Forty a year are needed of this block, which carries one overhanging finger up and down a column. Measure from the finger's axis, and forward from the face where the finger's rear collar bears. The root is a 25 mm spigot gripping 10 mm between that collar and a 30 mm shoulder. Four 30 mm rollers, starting 22 mm to either side behind 1 mm shims, sit on two 10 mm pins whose outer ends carry a shoe with holes 22 mm above and below the axis. The tracks' faces lie 29.5 mm forward and 0.55 mm rearward. The finger must stand level under its own overhang. To the left from behind, a crossbar offers a pocket 12.1 mm high, with 3.5 mm corners, that ends 59.05 mm from the axis, its floor on the collar's plane, with an M5 screw at 53 mm. The finger brings 2.7 N m nose-down, in a crash 90 N m.

Nose-down, the upper rollers lie on the front track and the lower ones on the rear track. For a level finger, the upper pin must therefore sit 29.5 − 15 = 14.5 mm forward, and the lower one 15 − 0.55 = 14.45 mm. Both holes are reamed in one set-up, 0.02 mm under size for a press fit.

The body is 42 mm wide, to meet the shims, and 66 mm high, which leaves 6 mm beyond each pin hole, and 3 mm toward the bevelled front edges. The finger's shoulder sinks into a 30.5 mm recess, 12 mm deep. Between recess and pin hole only 1.8 mm of wall remains. A crash puts 90/0.044 = 2 kN on each pin, so I choose 7075 over a softer grade.

A tongue, 12 x 10 mm, runs 59 mm out to the crossbar's pocket and holds the M5 thread. Radii of 3.5 mm ease its root and let its tip into the pocket's corners. The block is milled and hard anodised, with its three bores and the thread plugged: a 0.05 mm layer stands half proud of each wall, and would narrow a bore by 0.05 mm.

The model, in OpenSCAD:

```openscad
// Slide block. The rear face, where the collar bears, lies on z = 0; Y points up, -Z forward and the tongue to -X.

$fn = 96;

LEAD_IN = 0.5;
DOWEL_TIGHT = 0.02;  // the roller pins are pressed into holes that are this much smaller
SLIDE_X = 116;
SIDES = [-1, 1];
ROOT_D = 25;
SEAT_L = 10;
ROLLER_BORE = 10;
ROLLER_D = 30;
ROLLER_Y = 22;
ROLLER_PLAY = 0.05;  // between each roller and the track that it doesn't run on
AXLE_SEAT_D = ROLLER_BORE - DOWEL_TIGHT;
STRIP_T = 3;
ROLLER_DEPTH = STRIP_T + (ROLLER_D + ROLLER_PLAY) / 2;
AXLE_SEATS = [for (way = SIDES) [way * ROLLER_Y, ROLLER_DEPTH - way * ROLLER_PLAY / 2]];  // height in the block, and depth behind the plane that the front track's strips lie on, BLOCK_DEPTH forward of the rear face
BLOCK_W = 42;
BLOCK_L = 66;
BLOCK_T = 22;
BLOCK_DEPTH = 32.5;
BLOCK_BEVEL = 7;
SHOULDER_ROOM_D = 30.5;
TONGUE_W = 12;
TONGUE_T = 10;
TONGUE_END = 57;
TONGUE_R = 3.5;
BAR_SCREW_X = 63;
BAR_M = 5;
eps = 0.01;

// A hole that enters at z = 0 and runs down.
module drilled(d, deep) {
    translate([0, 0, -deep])
        cylinder(d = d, h = deep + eps);
}

// A reamed or bored through hole with its lead-in.
module seat(d, deep) {
    drilled(d, deep + eps);
    translate([0, 0, -LEAD_IN])
        cylinder(r1 = d / 2, r2 = d / 2 + LEAD_IN + eps, h = LEAD_IN + eps);
}

// The block's section across X, bevelled along its front edges.
module block_profile() {
    polygon([
        [-BLOCK_L / 2, 0],
        [-BLOCK_L / 2, BLOCK_BEVEL - BLOCK_T],
        [BLOCK_BEVEL - BLOCK_L / 2, -BLOCK_T],
        [BLOCK_L / 2 - BLOCK_BEVEL, -BLOCK_T],
        [BLOCK_L / 2, BLOCK_BEVEL - BLOCK_T],
        [BLOCK_L / 2, 0]
    ]);
}

// The tongue's outline, with a rounded end and fillets where it leaves the block.
module tongue() {
    hull() {
        for (side = SIDES)
            translate([TONGUE_END - SLIDE_X + TONGUE_R, side * (TONGUE_W / 2 - TONGUE_R)])
                circle(TONGUE_R);
        translate([-BLOCK_W / 2, -TONGUE_W / 2])
            square([TONGUE_R, TONGUE_W]);
    }
    difference() {
        translate([-BLOCK_W / 2 - TONGUE_R, -TONGUE_W / 2 - TONGUE_R])
            square([2 * TONGUE_R, TONGUE_W + 2 * TONGUE_R]);
        for (side = SIDES)
            translate([-BLOCK_W / 2 - TONGUE_R, side * (TONGUE_W / 2 + TONGUE_R)])
                circle(TONGUE_R);
    }
}

difference() {
    union() {
        rotate([90, 0, 90])
            linear_extrude(BLOCK_W, center = true)
                block_profile();
        translate([0, 0, -TONGUE_T])
            linear_extrude(TONGUE_T)
                tongue();
    }
    translate([0, 0, -BLOCK_T])
        rotate([180, 0, 0])
            drilled(SHOULDER_ROOM_D, BLOCK_T - SEAT_L);
    translate([0, 0, -SEAT_L])
        rotate([180, 0, 0])
            seat(ROOT_D, SEAT_L);
    translate([BAR_SCREW_X - SLIDE_X, 0, 0])
        drilled(BAR_M, TONGUE_T + eps);
    for (axle = AXLE_SEATS)
        translate([BLOCK_W / 2, axle[0], axle[1] - BLOCK_DEPTH])
            rotate([0, 90, 0])
                seat(AXLE_SEAT_D, BLOCK_W);
}
```
